Upper end of a loading ramp, which hooks over the front edge of a carrier's bed. Datum: the ramp's underside and the square ends of its rails.

- Two aluminium rails, 80 mm high and 30 mm wide, 374 mm over their outsides. The part joins their ends.
- The planks between the rails have their tops 60 mm above the underside.
- A loose 12 mm pin stands upright in the bed, 25 mm behind its front edge, and keeps the ramp from slipping off.
- The bed is tread plate. Its first bars, 1.5 mm high, begin 66 mm behind the front edge.
- For loading, the bed is tipped 15° and the ramp lies in line with it. With the bed level, the ramp hangs 26° below it, still pinned.
- Load: 12.3 kN from wheels, which must roll off the part onto the bed without a step of more than 6 mm.
- People carry the ramp. 240 a year.

The section is the same across the whole width, so I extrude it in 6061-T6 and saw it to 374 mm. Only the pin's hole is machined.

A deep edge, 69 mm high, closes the rail ends and leaves 5 to 6 mm of rail above and below for the weld. Its top stands 14 mm above the planks, a bump that wheels must climb. From it a bridge 18 mm thick leads to the lip, which is flat underneath. The lip tapers on top from 16 to 5 mm, so wheels roll off over a low edge.

With the pin in its hole, 63 mm of lip reaches over the bed, and the body stays 30 mm ahead of the edge, free to swing down. If the lip bears only on its tip, it is worst beside the pin's hole: 12.3 kN x 38 mm / 5,000 mm³ = 93 MPa. The bridge then sees 12.3 kN x 127 mm / 20,200 mm³ = 77 MPa.

The lip lies flat on the bed and ends 3 mm short of the first tread bars, of which the pin's play in its hole can take up 2 mm. So wheels step down 5 mm. A lip 10 mm longer would reach 7 mm over the bars and rest on them, and wheels would step down 5 + 1.5 = 6.5 mm, 0.5 more than allowed.

The hole is 16 mm, countersunk to 28 mm from below. Only 3.3 mm of straight bore remains, so at 26° the pin needs 15.0 mm and still fits. The lip's tip then stands about 35 mm above the bed, so no wheels may cross until the bed is tipped in line with the ramp.

The part in build123d (millimetres):

```python
"""Ramp head, with the lip that hooks over the bed's edge.

x runs along the ramp toward the bed, and the rails end at x = 782. y is the height above the ramp's underside, and z runs across from the ramp's middle.
"""

import math
from build123d import *

RAMP_W = 374
PLANK_X = -738
PLANK_L = 190
PLANKS = 8
PLANK_TOP = 60
RAIL_X = (-805, PLANK_X + PLANKS * PLANK_L)
HEAD_X = 945  # the lip ends 3 short of the bed's first tread bars, so that it lies flat; the pin's play in its hole is 2
HEAD_HOLE = 907
HEAD_HOLE_D = 16
LIP_Y, LIP_SINK = 44, 28  # the lip's flat underside; its hole is countersunk from there, so that the pinned ramp can swing 30 degrees


def at(point, z_dir=(0, 0, 1), x_dir=None):
    """A place whose z axis points along z_dir."""
    x_dir = x_dir or ((0, 1, 0) if abs(Vector(z_dir).normalized().X) > 0.9 else (1, 0, 0))
    z_dir = Vector(z_dir).normalized()
    return Location(Plane(point, Vector(x_dir) - z_dir * z_dir.dot(Vector(x_dir)), z_dir))


def closed(bends):
    """A face from (start, middle, end) of each arc round it, joined by lines."""
    edges = []
    for (a, m, b), (following, _, _) in zip(bends, bends[1:] + bends[:1]):
        if (a - b).length > 1e-6:
            edges.append(Edge.make_three_point_arc(a, m, b))
        if (b - following).length > 1e-6:
            edges.append(Edge.make_line(b, following))
    face = Face(Wire(edges))
    return face if face.normal_at().Z > 0 else -face


def outline(*corners):
    """A polygon; a third number rounds that corner."""
    points, bends = [Vector(*c[:2]) for c in corners], []
    for k, (p, corner) in enumerate(zip(points, corners)):
        r = corner[2] if len(corner) > 2 else 0
        u, v = (points[k - 1] - p).normalized(), (points[(k + 1) % len(points)] - p).normalized()
        half = math.radians(u.get_angle(v)) / 2
        bends.append((p + u * (r / math.tan(half)), p + (u + v).normalized() * (r / math.sin(half) - r), p + v * (r / math.tan(half))) if r else (p, p, p))
    return closed(bends)


HEAD_SECTION = [(HEAD_X, LIP_Y + 5), (848, PLANK_TOP), (838, 46), (818, 46), (806, 74), (RAIL_X[1], 74), (RAIL_X[1], 5), (790, 5), (800, 28), (842, 28), (852, LIP_Y), (HEAD_X, LIP_Y)]


def profile(corners, width):
    """A length of an aluminium extrusion."""
    with BuildPart() as length:
        with BuildSketch():
            add(outline(*corners))
        extrude(amount=width / 2, both=True)
    return length.part


with BuildPart() as head:
    add(profile(HEAD_SECTION, RAMP_W))
    with Locations(at((HEAD_HOLE, LIP_Y, 0), (0, -1, 0))):
        CounterSinkHole(HEAD_HOLE_D / 2, LIP_SINK / 2, counter_sink_angle=90)

result = head.part
```
